The open top of a washed-down robot body needs a flat seat for its cover's gasket. Ten are needed a year.

Measured from the centre of the opening:

- It sits on the body's walls, 366 × 560 mm outside, 3 mm thick, in weldable 5052 aluminium.
- The foam gasket is 9 mm wide. Its centreline runs 7.5 mm inside the walls' outer faces.
- Eight cover screws pull on standoffs with an 8.7 mm shank, pressed into this part. They stand 196 mm to each side, four a side at 160 mm pitch.
- The squeezed gasket pushes back with about 50 kPa, or 100 N at each screw.
- An equipment deck 280 mm wide and 187 mm long must pass through.
- Water at the screws must stay outside the sealed space.

One flat ring does both jobs: gasket seat and screw support. I laser it from 3 mm 5052, the same alloy and thickness as the walls, so it welds to them evenly.

The band is 15 mm wide. That leaves 3 mm of flat on each side of the 9 mm gasket and an opening of 336 × 530 mm, which passes the deck with 28 mm to spare on each side.

The screws lie 13 mm outside the walls, so the ring grows eight lugs there. No screw hole then enters the dry space. Each lug is 44 mm wide at the wall and tapers outward. At 100 N its root sees 100 × 13 / (44 × 3² / 6) = 20 MPa. The lugs end 207 mm from the centreline, 11 mm past the screws' axes.

The part in CadQuery (millimetres):

```python
"""Tub rim."""

import cadquery as cq

TUB_W = 366
TUB_T = 3
TUB_FRONT = -299
TUB_REAR = 261
RIM_W = 15
WALL_OUT = TUB_W / 2
TUB_L = TUB_REAR - TUB_FRONT
COVER_SCREW_X = 196
COVER_SCREW_PITCH = 160
STANDOFF_D = 8.7
COVER_LUG_OUT, COVER_LUG_TIP, COVER_LUG_ROOT = 207, 20, 44

root, tip = COVER_LUG_ROOT / 2, COVER_LUG_TIP / 2
lug = (
    cq.Workplane("XY")
    .polyline([(WALL_OUT, -root), (COVER_LUG_OUT, -tip), (COVER_LUG_OUT, tip), (WALL_OUT, root)])
    .close()
    .extrude(TUB_T)
    .edges("|Z and >X")
    .fillet(6)
)
opening = (
    cq.Workplane("XY")
    .rect(TUB_W - 2 * RIM_W, TUB_L - 2 * RIM_W)
    .extrude(TUB_T)
    .edges("|Z")
    .fillet(10)
)

rim = cq.Workplane("XY").rect(TUB_W, TUB_L).extrude(TUB_T)
for i in range(4):
    y = (i - 1.5) * COVER_SCREW_PITCH
    rim = rim.union(lug.translate((0, y, 0)))
    rim = rim.union(lug.mirror("YZ").translate((0, y, 0)))

screw_holes = (
    cq.Workplane("XY")
    .rarray(2 * COVER_SCREW_X, COVER_SCREW_PITCH, 2, 4)
    .circle(STANDOFF_D / 2)
    .extrude(TUB_T)
)

result = rim.cut(opening).cut(screw_holes)
```
